In a robotic mower the cutter slides up and down inside an upright plastic tube, and this piece closes the tube's top. Take the tube's top face and axis as datum. The tube is 88.4 mm across outside and weakened by three slots, 12.4 mm wide and open at the top, at 0, 90 and 180 degrees; they must not spread. Four columns with 2.3 mm pilot holes stand at radius 49, at 45 degrees and every 90 on. A 10.3 mm stem turns in the middle, and hangs from the height knob above the roof. A clip on the stem, 16 mm across, has its underside 3 mm above the face; when the knob is off, the stem drops and hangs on this piece by the clip. The housing's roof is 5.5 mm above the face. When the mower is turned over, the 1 kg cutter falls up to 40 mm on to this piece. Dry inside; 30,000 a year.

The fall brings 1 x 9.81 x 0.04 = 0.4 J, so I want a tough, stiff plate in little height. PA6 with 30% glass suits that, and a flat moulding is cheap.

Height decides the thickness. Under the roof there are 5.5 mm, and a 2.9 mm screw's head takes 2.4; a plate of 2.5 mm leaves 0.6 mm. It also leaves the clip 0.5 mm of play, so the stem turns freely.

The disc is 95 mm across, with four ears for screws into the columns. Four short curved ribs hang 3 mm down outside the tube, with 0.2 mm gap. They centre the cap and keep the slotted wall from spreading. They stand at 22.5 degrees and every 90 on, between slots and columns. The 11.2 mm hole centres the stem with about 0.4 mm a side, and is small enough to carry the clip.

CAD program (build123d, mm):

```python
"""Guide cap. It lies on the guide at z = 0, ties its slots shut, centres the cam's stem, and stops the cup when the mower is turned over."""

import math
from build123d import *

SMALL_CLEAR = 3.4
DRAFT = 1.5
CUP_R = 41
GUIDE_PLAY = 0.2
LANDS = 4
CAP_T = 2.5
CAP_PCD = 98
STEM_D = 10


def rounded(corners):
    """A flat face through corners (x, y, radius)."""
    edges, ends = [], []
    for k, (x, y, r) in enumerate(corners):
        p = Vector(x, y)
        a, b = ((Vector(*corners[(k + way) % len(corners)][:2]) - p).normalized() for way in (-1, 1))
        half = math.radians(a.get_angle(b)) / 2
        ends.append((p + a * (r / math.tan(half)), p + b * (r / math.tan(half))))
        if r:
            edges.append(Edge.make_three_point_arc(ends[-1][0], p + (a + b).normalized() * (r / math.sin(half) - r), ends[-1][1]))
    edges += [Edge.make_line(ends[k - 1][1], ends[k][0]) for k in range(len(ends))]
    face = Face(Wire(edges))
    return face if face.normal_at().Z > 0 else -face


def ring_of(diameter, count, start=0, at=(0, 0)):
    turns = [math.radians(start + k * 360 / count) for k in range(count)]
    return [(at[0] + diameter / 2 * math.cos(a), at[1] + diameter / 2 * math.sin(a)) for a in turns]


def slope(degrees):
    return math.tan(math.radians(degrees))


def oblong(w, d, r, x=0, y=0):
    return [(x + a * w / 2, y + b * d / 2, r) for a, b in ((1, -1), (1, 1), (-1, 1), (-1, -1))]


def tapered(corners, z0, z1, draft=DRAFT):
    """The outline at z0, extruded to z1 and narrowing on the way."""
    face, height = rounded(corners), Vector(0, 0, abs(z1 - z0))
    solid = Solid.extrude_taper(face, height, draft) if draft else Solid.extrude(face, height)
    return Pos(0, 0, z0) * (solid if z1 > z0 else solid.mirror(Plane.XY))


def peg(d, z0, z1, at=(0, 0), draft=0.0):
    """A round boss or hole, d across at z0, that widens by its draft toward z1."""
    plane, height = Plane((*at[:2], z0), z_dir=(0, 0, z1 - z0)), abs(z1 - z0)
    return Solid.make_cone(d / 2, d / 2 + height * slope(draft), height, plane) if draft else Solid.make_cylinder(d / 2, height, plane)


def arc_rib(radius, thick, middle, angle, z0, z1, draft=0.55):
    """A curved rib about the z axis, thick at its root z0."""
    inner, outer = (Edge.make_circle(radius + way * thick / 2, Plane.XY, middle - angle / 2, middle + angle / 2) for way in (-1, 1))
    face = Face(Wire([outer, Edge.make_line(outer @ 1, inner @ 1), inner, Edge.make_line(inner @ 0, outer @ 0)]))
    solid = Solid.extrude_taper(face, Vector(0, 0, abs(z1 - z0)), draft)
    return Pos(0, 0, z0) * (solid if z1 > z0 else solid.mirror(Plane.XY))


GUIDE_BORE = CUP_R + GUIDE_PLAY
CAP_SCREWS = ring_of(CAP_PCD, LANDS, 45)

lip = GUIDE_BORE + 4.3
with BuildPart() as cap:
    add(peg(2 * lip + 4, 0, CAP_T, draft=-DRAFT))
    with PolarLocations(CAP_PCD / 2 - 2, LANDS, 45):
        add(tapered(oblong(13, 9, 4), 0, CAP_T))
    with PolarLocations(0, LANDS, 22.5):
        add(arc_rib(lip, 2.2, 0, 12, 0, -3, 5))
    add([peg(STEM_D + 1.2, 0, CAP_T), *(peg(SMALL_CLEAR, 0, CAP_T, at) for at in CAP_SCREWS)], mode=Mode.SUBTRACT)

result = cap.part
```
